On the turning deck of a small indoor camera, a servo lies on its side and tilts a U-shaped head; this part holds the servo and the head's far pivot. Datum is the deck's top, with the pan axis at x = y = 0. The tilt axis runs along y at 14.5 mm height. The servo's ears seat at y = 8.3, facing +y, with 4.5 mm holes at x = -14.75 and 34.75, 5 mm above and below the axis. Its 40 x 20 mm body spans x = -10 to 30 and reaches back to y = -18.9. The far pivot's bearing needs a shoulder at y = -24.6, given by a 3 mm long self-clinching M3 standoff. M4 screws hold the part to the deck at the same two x positions, y = -10.5 and -0.5. A drive horn's four M3 screws on a 14 mm circle, at 45° about the pan axis, clamp through it as well. The head sweeps outside y = -25.8 to 26.8 and beyond 47 mm from the tilt axis. It brings 25 N to each pivot and 1.5 N m. Yearly need: 2,000.

Servo seat and far pivot must share one axis, so I fold both from a single blank: 1.9 mm 5052-H32, laser-cut, with three bends, anodised black. The back wall's outer face lies at y = -23.5. The standoff stands 1.1 mm proud of it and so forms the bearing's shoulder at -24.6.

Two tabs rise at y = 8.3 on either side of a 41 mm opening, which gives the 40 mm body 0.5 mm at each end. Holes of 2 mm relieve the corners where tabs and floor part. The whole is 58 x 37 x 25.5 mm and stays 41.6 mm or less from the tilt axis, clear of the head.

Holes near the bends are drilled in a jig after folding, because bending would pull them out of place. An 8 mm floor hole on the pan axis takes a pin that lines the holder up with the deck. The second hub pattern, at x = 20, is spare.

CAD program (FreeCAD, mm):

```python
"""Tilt holder. A floor with two feet, a back wall for the idler, and two tabs for the servo's ears; z = 0 on the turning plate."""

import math
import FreeCAD as App
import Part
from FreeCAD import Vector

SHEET = 1.9  # nearest stock gauge to 2 mm
BEND_R = SHEET
BEND_OUT = BEND_R + SHEET
M3_CLEAR = 3.4
M4_CLEAR = 4.5
SPARE_HOLE = 3
SERVO_L = 40
SERVO_MID = 10
EAR_PITCH = 49.5
EAR_ROW = 10
SPLINE_TOP = 17.3
SERVO_PLAY = 0.5  # a side, in window and screw holes, so that each servo can be set on its axis
HORN_FLOOR = 1.2
HUB_D, HUB_R = 8, 7  # the usual servo hub: a centre hole, and four holes on a 14 circle
HORN_FACE = SPLINE_TOP + HORN_FLOOR
EAR_HOLES = [(SERVO_MID + side * EAR_PITCH / 2, row * EAR_ROW / 2) for side in (-1, 1) for row in (-1, 1)]
AXIS_H = 14.5  # tilt axis over the turning plate
HEAD_Y = 0.5
BRACKET_SPAN = 52.6
IDLER_W = 4
IDLER_FLANGE = (9.5, 0.9)
CLINCH_D = 4.2
CLINCH_L = 3
CLINCH_OUT = CLINCH_L - SHEET
ARM_GAP = CLINCH_OUT + IDLER_W - IDLER_FLANGE[1] - SHEET  # between the idler arm and the wall
HOLDER_L, HOLDER_W, HOLDER_H, HOLDER_CORNER = 58, 37, 25.5, 3
HOLDER_RELIEF = 2
FOOT_Y, FOOT_ROW = -14.5, -10.5
WALL_L = SERVO_L + 2 * SERVO_PLAY
TAB_Y = HEAD_Y + BRACKET_SPAN / 2 - HORN_FACE
WALL_Y = HEAD_Y - BRACKET_SPAN / 2 + ARM_GAP
EAR_X = sorted({x for x, _ in EAR_HOLES})
FOOT_HOLES = [(x, FOOT_ROW + k * EAR_ROW) for x in EAR_X for k in (0, 1)]
HOLDER_HUBS, WALL_HOLES = (0, 2 * SERVO_MID), (CLINCH_D, SPARE_HOLE)


def polar(r, angle):
    return r * math.cos(math.radians(angle)), r * math.sin(math.radians(angle))


def circle_of(r, count=4, start=0):
    return [polar(r, start + 360 * k / count) for k in range(count)]


def trough(y, z, width, height, r):
    """A bar along x, longer than the holder, with its two lower long edges rounded."""
    length = HOLDER_L + 2
    bar = Part.makeBox(length, width, height, Vector(SERVO_MID - length / 2, y, z))
    edges = [e for e in bar.Edges
             if abs(e.CenterOfMass.z - z) < 0.01 and abs(e.CenterOfMass.x - SERVO_MID) < 0.01
             and abs(e.Vertexes[0].X - e.Vertexes[1].X) > 1]
    return bar.makeFillet(r, edges)


def floor_hole(x, y, d):
    return Part.makeCylinder(d / 2, SHEET + 2, Vector(x, y, -1))


def upright_hole(x, y, z, d):
    """Hole along y through a sheet whose low side is at y."""
    return Part.makeCylinder(d / 2, SHEET + 2, Vector(x, y - 1, z), Vector(0, 1, 0))


channel = trough(WALL_Y, 0, TAB_Y - WALL_Y, HOLDER_H, BEND_OUT).cut(
    trough(WALL_Y + SHEET, SHEET, TAB_Y - WALL_Y - 2 * SHEET, 2 * HOLDER_H, BEND_R))

# plan: wall, feet and tabs, with a round relief beside each tab
bend_y = TAB_Y - BEND_OUT
tongue_l = WALL_L - 2 * HOLDER_RELIEF
relief_r = HOLDER_RELIEF / 2
corner_mid = HOLDER_CORNER * (1 - math.sqrt(0.5))


def plan_point(u, y):
    return Vector(SERVO_MID + u, y, -1)


def plan_side(side):
    """One side of the plan, from the back of the wall to the tongue."""
    wall, end = side * WALL_L / 2, side * HOLDER_L / 2
    foot_start = plan_point(end - side * HOLDER_CORNER, FOOT_Y)
    foot_end = plan_point(end, FOOT_Y + HOLDER_CORNER)
    edges = Part.makePolygon([plan_point(wall, WALL_Y - 1), plan_point(wall, FOOT_Y), foot_start]).Edges
    edges.append(Part.Arc(foot_start, plan_point(end - side * corner_mid, FOOT_Y + corner_mid), foot_end).toShape())
    edges += Part.makePolygon([foot_end, plan_point(end, HOLDER_W), plan_point(wall, HOLDER_W), plan_point(wall, bend_y)]).Edges
    edges.append(Part.Arc(plan_point(wall, bend_y),
                          plan_point(wall - side * relief_r, bend_y - relief_r),
                          plan_point(side * tongue_l / 2, bend_y)).toShape())
    return edges


wall_line = Part.LineSegment(plan_point(-WALL_L / 2, WALL_Y - 1), plan_point(WALL_L / 2, WALL_Y - 1)).toShape()
tongue_line = Part.LineSegment(plan_point(tongue_l / 2, bend_y), plan_point(-tongue_l / 2, bend_y)).toShape()
outline = Part.Wire([wall_line] + plan_side(1) + [tongue_line] + plan_side(-1)[::-1])
plan = Part.Face(outline).extrude(Vector(0, 0, HOLDER_H + 2))

holder = channel.common(plan).removeSplitter()
holder = holder.makeFillet(HOLDER_CORNER, [
    e for e in holder.Edges
    if e.CenterOfMass.z > HOLDER_H - 0.01 and abs(e.Vertexes[0].X - e.Vertexes[-1].X) < 0.001])

# the floor runs on between the tabs
tongue_end = WALL_Y + HOLDER_W
tongue = Part.makeBox(tongue_l, tongue_end - bend_y, SHEET, Vector(SERVO_MID - tongue_l / 2, bend_y, 0))
tongue = tongue.makeFillet(HOLDER_CORNER, [
    e for e in tongue.Edges
    if abs(e.CenterOfMass.y - tongue_end) < 0.01 and abs(e.CenterOfMass.z - SHEET / 2) < 0.01])
holder = holder.fuse(tongue).removeSplitter()

holes = [floor_hole(x, y, M4_CLEAR) for x, y in FOOT_HOLES]
for x in HOLDER_HUBS:
    holes.append(floor_hole(x, 0, HUB_D))
    holes += [floor_hole(x + dx, dy, M3_CLEAR) for dx, dy in circle_of(HUB_R, start=45)]
for x, d in zip(HOLDER_HUBS, WALL_HOLES):
    holes.append(upright_hole(x, WALL_Y, AXIS_H, d))
    holes += [upright_hole(x + dx, WALL_Y, AXIS_H + dz, SPARE_HOLE) for dx, dz in circle_of(HUB_R)]
holes += [upright_hole(x, TAB_Y - SHEET, AXIS_H + z, M4_CLEAR) for x, z in EAR_HOLES]

result = holder.cut(holes).removeSplitter()
Part.show(result)
```
